This plate closes a pipe crawler's hull and carries its electronics. Positions are x/y in mm from middle axle and centre line. The hull's top runs from x=−171 (106 wide) to 115 (140 wide); its opening, −159.5 to 102, 115 wide, has a cord seal 3 outside it. Hull threads, M3: 111.3/±22, 111.3/±65.5, −137/±66, −166.7/±16, −166.7/±46. The case above spans −119 to 97, 159 wide, sealed 2.7 outside its room, −109 to 87, 133 wide. M3 screws enter it from below at −108/±74, −28.3/±74, 38.6/±74; M3 bolts from the hull pass at −72.9/±74, 83.2/±74. Its flanks' eight grooves a side, 5 deep, 8 to 18 wide, 22.3 apart about x=−6, stay open. M2.5 screws hold a board (−15/±51.5, 39/±51.5), a computer (−102, −54/−57, 24) and a switch (−100.5, −55.5/32, 57). Eleven cables drop at x=69 to 86. Wet; 50 yearly.

Both cords need a flat, stiff face, so I take 4 mm 6061 plate. It is laser-cut, then drilled, countersunk and tapped in a jig. Four millimetres give the M2.5 screws over seven turns of thread, so the electronics need no nuts.

The outline widens from the hull's stern to the case's 159 mm and repeats the case's grooves, so no ledge stands out in them.

The holes are sorted by the seals. All twelve M2.5 threads open inside both cords; all clear M3 holes lie outside them, where a leak does no harm. The hull's screws are countersunk from above, the case's six from below, so that both sit flush.

The cables pass a hatch of 23 x 108 mm with 5 mm corners. The cables touch its edges, the battery's among them. Square edges, merely deburred, would chafe the cables as the crawler shakes, so upper and lower edge are rounded to 1 mm, with a corner-rounding cutter after the laser. The rounding ends at x=87, 2.7 mm short of the middle of the case's cord. Under the board a window of 92 x 84 mm saves 7,670 mm² x 4 mm of aluminium, about 83 g. The plate stays solid under the computer, to spread its heat.

CAD program (FreeCAD, mm):

```python
"""Deck plate: x forward from the middle axle, y left from the centre line, z up from the floor under the wheels."""

import FreeCAD as App
import Part
from FreeCAD import Vector

UP, DOWN = Vector(0, 0, 1), Vector(0, 0, -1)
SIDES = (-1, 1)  # right, left


def mirrored(half):
    """The corners of an outline that is symmetric about its first axis, from one half."""
    return [*half, *[(u, -v) for u, v in reversed(half)]]


CLEARANCES = {2: 2.4, 2.5: 2.9, 3: 3.4, 4: 4.5}
COUNTERSINK = 2.25  # times the thread, for ISO 10642
HULL_TOP = 147
HULL_REAR = -171
HULL_FRONT = 115
WELL_HALF = 70
FLANK_HALF = 79.5
STERN_HALF, DECK_WIDE = 53, (-130, 108)
DECK_T = 4
DECK_TOP = HULL_TOP + DECK_T
DECK_SCREWS = [Vector(x, s * y, DECK_TOP) for x, y in ((111.3, 22), (111.3, 65.5), (-137, 66), (-166.7, 16), (-166.7, 46)) for s in SIDES]
DECK_HATCH, HATCH_HALF, HATCH_EDGE_R = (63, 86), 54, 1  # its edges are rounded, to spare the cables
FLUTES, FLUTE_PITCH, FLUTE_MID, FLUTE_MOUTH, FLUTE_FLOOR, FLUTE_DEPTH, FLUTE_R = 8, 22.3, -6, 18, 8, 5, 4.5
CASE_SCREW_Y = 74
CASE_SCREWS = [Vector(x, s * CASE_SCREW_Y, HULL_TOP) for x in (-108, FLUTE_MID - FLUTE_PITCH, FLUTE_MID + 2 * FLUTE_PITCH) for s in SIDES]
CASE_BOLTS = [Vector(FLUTE_MID + rib * FLUTE_PITCH, s * CASE_SCREW_Y, HULL_TOP) for rib in (-3, 4) for s in SIDES]
MAIN_BOARD = Vector(20, 0, DECK_TOP)
MAIN_HOLES = [(x, s * 51.5) for x in (-35, 19) for s in SIDES]
COMPUTER = Vector(-78, -16.5, DECK_TOP)
SWITCH = Vector(-78, 44.5, DECK_TOP)
COMPUTER_HOLES = [(sx * 24, sy * 40.5) for sx in SIDES for sy in SIDES]
SWITCH_HOLES = [(sx * 22.5, sy * 12.5) for sx in SIDES for sy in SIDES]
MAIN_POSTS = [MAIN_BOARD + Vector(x, y, 0) for x, y in MAIN_HOLES]
UNIT_SCREWS = [unit + Vector(x, y, 0) for unit, holes in ((COMPUTER, COMPUTER_HOLES), (SWITCH, SWITCH_HOLES)) for x, y in holes]


def drill(shape, places, diameter, depth, direction):
    return shape.cut([Part.makeCylinder(diameter / 2, depth, place, direction) for place in places])


def countersink(shape, places, thread, direction):
    radius = COUNTERSINK * thread / 2
    return shape.cut([Part.makeCone(radius, 0, radius, place, direction) for place in places])


def upright(shape):
    """The vertical edges of a prism as thick as the deck."""
    return [e for e in shape.Edges if abs(e.CenterOfMass.z - (HULL_TOP + DECK_TOP) / 2) < 0.01]


def prism(corners):
    """A closed polygon, as thick as the deck."""
    points = [Vector(x, y, HULL_TOP) for x, y in corners]
    return Part.Face(Part.makePolygon(points + points[:1])).extrude(Vector(0, 0, DECK_T))


def panel(span, half, radius):
    """A rounded rectangle over a span of x, symmetric about the middle plane."""
    box = Part.makeBox(span[1] - span[0], 2 * half, DECK_T, Vector(span[0], -half, HULL_TOP))
    return box.makeFillet(radius, upright(box))


def flutes():
    """The flutes of both flanks."""
    floor, run = FLANK_HALF - FLUTE_DEPTH, (FLUTE_MOUTH - FLUTE_FLOOR) / 2
    flute = prism([(-FLUTE_FLOOR / 2, floor), (FLUTE_FLOOR / 2, floor), (FLUTE_FLOOR / 2 + 1.2 * run, floor + 1.2 * FLUTE_DEPTH),
                   (-FLUTE_FLOOR / 2 - 1.2 * run, floor + 1.2 * FLUTE_DEPTH)])
    flute = flute.makeFillet(FLUTE_R, [e for e in upright(flute) if e.CenterOfMass.y < floor + 0.01])
    return [flute.rotated(Vector(0, 0, 0), UP, turn).translated(Vector(FLUTE_MID + (k - (FLUTES - 1) / 2) * FLUTE_PITCH, 0, 0))
            for k in range(FLUTES) for turn in (0, 180)]


def deck_windows():
    """The cable hatch, and a lightening window under the main board."""
    return [panel(DECK_HATCH, HATCH_HALF, 5), panel((-40, 52), 42, 8)]


deck = prism(mirrored([(HULL_REAR, STERN_HALF), (DECK_WIDE[0], FLANK_HALF), (DECK_WIDE[1], FLANK_HALF), (HULL_FRONT, WELL_HALF)]))
deck = deck.makeFillet(1.5, upright(deck))
deck = deck.cut(flutes() + deck_windows())
levels = [e for e in deck.Edges if min(abs(e.CenterOfMass.z - z) for z in (HULL_TOP, DECK_TOP)) < 0.01]
deck = deck.makeFillet(HATCH_EDGE_R, [e for e in levels  # the hatch's lower and upper edge
                                      if DECK_HATCH[0] - 1 < e.CenterOfMass.x < DECK_HATCH[1] + 1 and abs(e.CenterOfMass.y) < HATCH_HALF + 1])
deck = drill(deck, DECK_SCREWS, CLEARANCES[3], DECK_T, DOWN)
deck = countersink(deck, DECK_SCREWS, 3, DOWN)
deck = drill(deck, CASE_SCREWS + CASE_BOLTS, CLEARANCES[3], DECK_T, UP)
deck = countersink(deck, CASE_SCREWS, 3, UP)
deck = drill(deck, MAIN_POSTS + UNIT_SCREWS, 2.5, DECK_T, DOWN)

result = deck
Part.show(result)
```
